Each lift boom of our drone needs a foot on the ground, and the same part must hold the boom up against the wing.

Datum: the boom's axis. The boom is a carbon tube, 20 outside, running fore and aft. Above it is a half-round seat in a pad 38 across and 18 long, whose lower face lies 0.5 above the axis. Two M3 threads point down from it, 14.5 to either side. The ground is 79 below the axis, and a rubber foot, 6 across and 3 high, goes on the end.

A tilted landing puts 110 N up the leg and 33 N sideways at the ground. In cruise the air passes at 19 m/s. Only on the right boom is the space below limited: a payload release hangs there, whose collar begins 13 and whose stem 14 behind the pad's middle, and whose socket stays at least 11 inboard of it. We need 200 a year.

One piece serves as clamp half and leg. The half-bore is 20 mm, and its faces stop 0.5 mm short of the axis. With the seat above this leaves a 1 mm gap, so the screws squeeze the tube and not the faces. The ears are 6 mm thick and the barrel round the tube 3 mm.

The leg is a slender blade along the airflow. It swells to 11 × 25 mm, then tapers to 6.6 × 7 mm at the foot, 76 mm down. The side load governs. Just under the barrel the section is about 11 × 20 mm, and 33 N × 66 mm gives some 9 MPa, well inside PA12's strength.

I sinter it on its side, so the layers run along the leg and bending does not pull them apart. The shape changes all the way down, which printing does without tools.

The part in CadQuery (millimetres):

```python
"""Landing leg."""

import cadquery as cq

CLEAR_M3 = 3.4
BOOM_D = 20
CLAMP_W = 38
CLAMP_L = 18
CLAMP_BOLT = 14.5
CLAMP_GAP = 0.5
CLAMP_EAR = 6
LEG = 76  # below the boom's axis; the rubber foot, 3 high, reaches the ground at 79

ears = (
    cq.Workplane("XY", origin=(0, 0, -CLAMP_GAP))
    .rect(CLAMP_W, CLAMP_L)
    .extrude(-CLAMP_EAR)
    .edges("|Z")
    .fillet(6)
)
barrel = cq.Workplane("XZ").circle(BOOM_D / 2 + 3).extrude(CLAMP_L / 2, both=True)

sections = [
    cq.Workplane("XY", origin=(0, 0, z)).ellipse(wide / 2, long / 2).val()
    for z, wide, long in ((-8, 11, 17), (-22, 11, 25), (-42, 10, 24), (-60, 8, 15), (-LEG, 6.6, 7))
]
leg = cq.Workplane(obj=cq.Solid.makeLoft(sections))

upper_half = cq.Workplane("XY", origin=(0, 0, -CLAMP_GAP)).rect(40, 40).extrude(20 + CLAMP_GAP)
boom = cq.Workplane("XZ").circle(BOOM_D / 2).extrude(20, both=True)
bolts = (
    cq.Workplane("XY")
    .pushPoints([(CLAMP_BOLT, 0), (-CLAMP_BOLT, 0)])
    .circle(CLEAR_M3 / 2)
    .extrude(-10)
)

cap = ears.union(barrel).union(leg).cut(upper_half).cut(boom).cut(bolts)

result = cap
```
